- Holds two arched laminate plates parallel, with their inner faces 40 mm apart, in a camera's roll mount.
- An M3 screw comes through each plate on the spacer's own axis and enters 5 mm. Allow 1 kN of clamping.
- The gap between the plates guides flanged rollers with only 0.15 mm of play a side, so length and squareness matter.
- As the mount rolls, a roller's flange passes 3.7 mm from the spacer's axis. Nothing may touch it.
- Outdoors, -15 to 40 °C, with steady vibration.
- Three an aircraft: 30 a year.

The passing flange allows a diameter of at most 7.4 mm, and M3 threads need some wall. A 6 mm round bar fits: it clears the flange by 0.7 mm and leaves 1.5 mm round the thread.

I saw it from 6061 bar and face both ends to 40 mm, since that length sets the rollers' play. A 0.2 mm chamfer keeps burrs from holding the plates off.

Each end is tapped 9 mm deep, with 1.5 mm more of core hole for the tap to run out. That takes the 5 mm of screw with room to spare and leaves the middle solid. Clamping puts 1,000 N on the 18 mm² of end face inside the chamfer, or 57 MPa, which is light for this alloy. Anodising keeps off corrosion.

The part in build123d (millimetres):

```python
"""Inner spacer."""

from build123d import *

M3 = 3
M3_CORE = 2.5
TAP_RUN_OUT = 1.5  # core hole under a blind thread
SHOE_GAP = 40
SPACER_D = 6
SPACER_THREAD, SPACER_EDGE = 9, 0.2
LOW = (Align.CENTER, Align.CENTER, Align.MIN)


def tapped_hole(depth, major=M3, core=M3_CORE):
    """The room of a blind tapped hole, from z = 0 down."""
    floor = depth + TAP_RUN_OUT
    with BuildPart() as room:
        with BuildSketch(Plane.XZ):
            Polygon((0, 0), (0, -floor - 0.3 * core), (core / 2, -floor), (core / 2, -depth), (major / 2, -depth), (major / 2, 0), align=None)
        revolve(axis=Axis.Z)
    return room.part


def facing(point, way):
    """A place whose z axis points along `way`: a screw's head looks that way."""
    return Location(Plane(origin=point, z_dir=way))


diameter = SPACER_D
length = SHOE_GAP

with BuildPart() as post:
    Cylinder(diameter / 2, length, align=LOW)
    chamfer(post.edges().filter_by(GeomType.CIRCLE), SPACER_EDGE)
    with Locations((0, 0, length), facing((0, 0, 0), (0, 0, -1))):
        add(tapped_hole(SPACER_THREAD), mode=Mode.SUBTRACT)

result = post.part
```
